Design the piece that keeps a motor's front bearing from moving rearward in its cover. Take the bearing's rear face as zero, rearward positive.

The bearing is 62 mm outside; its outer ring reaches in to 53.7 mm, and only that ring may be touched. The cover's boss, 82 mm across, ends at -0.2. It has three M4 threads on a 69 mm circle at 30, 150 and 270°. A 39 mm shaft collar turns in the middle at up to 3,000 rpm. The motor's winding begins at 10, with an 86 mm opening.

The worst steady thrust comes with the shaft pointing up: about 10 kg of rotor and pulley, or 100 N. The space is closed and dry, but warm. 2,500 a year.

A plain ring does this, turned from S235, drilled, tumbled and zinc plated. The 55 mm bore stays outside the outer ring's inner edge at 53.7, so it overlaps only the part that stands still, and it clears the shaft collar by 8 mm all round.

The outside is 80, just within the boss, which leaves 3.25 mm of metal beyond the 4.5 mm screw holes. Because the bearing stands 0.2 proud of the boss, the ring bears on the bearing alone and the screws really clamp it. At 4 mm thick it is stiff against the 3.5 mm offset between screw circle and bearing edge. The 100 N thrust is only 33 N a screw.

The model, in CadQuery:

```python
"""Bearing retainer."""

from math import cos, radians, sin
import cadquery as cq

LEAD_IN = 0.5
CLEARANCE = {2.5: 2.9, 3: 3.4, 4: 4.5, 5: 5.5, 6: 6.6}  # ISO 273 medium
RETAINER_CIRCLE = 69
RETAINER_ANGLES = (30, 150, 270)
RETAINER_D, RETAINER_BORE, RETAINER_T = 80, 55, 4


def polar(r, angle):
    return (r * cos(radians(angle)), r * sin(radians(angle)))


def around(circle, angles):
    return [polar(circle / 2, a) for a in angles]


def ring(bore, outside, thickness, edge):
    """A plain ring, with its edges broken."""
    return (
        cq.Workplane("XY")
        .circle(outside / 2)
        .circle(bore / 2)
        .extrude(thickness)
        .edges("%CIRCLE")
        .chamfer(edge)
    )


result = (
    ring(RETAINER_BORE, RETAINER_D, RETAINER_T, LEAD_IN)
    .faces(">Z")
    .workplane(origin=(0, 0, RETAINER_T))
    .pushPoints(around(RETAINER_CIRCLE, RETAINER_ANGLES))
    .hole(CLEARANCE[4])
)
```
